Design the underside of a carrying grip at one end of a generator's case: the surface that the fingers pull on. The case's 3 mm plastic wall forms the outside and top of the grip. Take the end of the middle one of three bosses as datum, x into the case and z up. The bosses are polypropylene like the wall, taper from 8.2 mm thick at the wall to 7.8 mm at the end, and have 3.5 mm holes for 4.2 mm tapping screws. They face inward and stand at y = 0 and ±108 mm. The wall's inner face curves from a free edge at x = 10, z = 14 down to another at x = −37, z = −14. Side cheeks stand 269 mm apart, and the next case part begins at x = 26. One person lifts here with up to 430 N, outdoors in all weather. Yearly need: 50,000.

The case wall already gives half the grip, so this piece only has to close it from below and inside, and carry the pull. It is an L of 3 mm glass-filled nylon (PA6-GF30), which is stiff for a moulded plastic.

The floor lies on the fingers and turns up into an inner wall at x = 11 with a 12 mm outer radius, so the fingers meet no edge. The inner wall ends 0.3 mm below the case wall, which backs it up under load. The case wall stops at x = 10 and the top of the inner wall runs from x = 7.3 to 10.3, so 10 − 7.3 = 2.7 mm of it lies under the case wall. An inner wall 3 mm further into the case would start at x = 10.3 there and could slide up past the edge. The piece is 268 mm long and fits between the cheeks with at least 0.5 mm at each end.

Three recesses take the screw heads below the surface, each with a 3 mm floor on its boss. If the screws alone carried the pull, each would take 430 / 3 = 143 N across its axis. The bosses would not stand that: each is about 25 mm long with a section modulus of 53 mm³ at its root, so it would see 143 × 25 / 53 = 67 MPa, and polypropylene yields near 30 MPa. The case wall has to take the pull, which is why the inner wall must reach under it. The L has no undercut, so it is injection moulded with a straight pull.

The part in FreeCAD (millimetres):

```python
"""Left grip. The brief's datum, the end of the middle boss, lies here at x = -214, z = 418."""

import math
import FreeCAD as App
import Part
from FreeCAD import Vector

WALL = 3
DRAFT = 1
PROFILE = [(-195, 436, 180), (-256, 401, 245)]  # (x, z, heading)
BAR_X, BAR_Z, BAR_HALF, BAR_SCREWS = -204, 404, 135, (-108, 0, 108)  # left carrying grip
# The top of the inner wall reaches under the case wall, which stops at BAR_X
SECTION = [(-260, BAR_Z + 0.5), (BAR_X + 1, BAR_Z + 2), (BAR_X, 445), (-260, 445)]


def band(w):
    """The case's profile over the grip, w inside its skin, right across."""
    ways = [Vector(math.cos(math.radians(h)), 0, math.sin(math.radians(h))) for x, z, h in PROFILE]
    a, b = [Vector(x - way.z * w, 240, z + way.x * w) for (x, z, h), way in zip(PROFILE, ways)]
    reach = (b - a).Length * 0.345
    curve = Part.BezierCurve()
    curve.setPoles([a, a + ways[0] * reach, b - ways[1] * reach, b])
    sides = Part.makePolygon([b, Vector(a.x, 240, b.z), a])
    outline = Part.Wire([curve.toShape()] + sides.Edges)
    return Part.makeLoft([outline, outline.translated(Vector(0, -480, 0))], True, True)


def recess(d, w, deep, seat):
    """A screw's recess along x above its seat, grown by w."""
    r = d / 2 + w
    wide = r + (deep + w) * math.tan(math.radians(DRAFT))
    return Part.makeCone(r, wide, deep + w, seat - Vector(w, 0, 0), Vector(1, 0, 0))


def grip_form(w):
    """The inner half of a carrying grip, solid, w inside its skin."""
    half = BAR_HALF - 1 + w
    points = [Vector(x, half, z) for x, z in SECTION]
    section = Part.Face(Part.makePolygon(points + points[:1]))
    if w:
        section = section.makeOffset2D(-w)
    form = section.extrude(Vector(0, -2 * half, 0))
    corner = max(form.Edges, key=lambda e: e.CenterOfMass.x)
    form = form.makeFillet(12 - w, [corner])
    for y in BAR_SCREWS:
        form = form.cut(recess(9.5, w, 20, Vector(BAR_X - 10 + WALL, y, BAR_Z + 14)))
    return form


screw_holes = [
    Part.makeCylinder(4.7 / 2, 5, Vector(BAR_X - 11, y, BAR_Z + 14), Vector(1, 0, 0))
    for y in BAR_SCREWS
]

result = grip_form(0).common(band(WALL + 0.3)).cut(grip_form(WALL)).cut(screw_holes).removeSplitter()
Part.show(result)
```
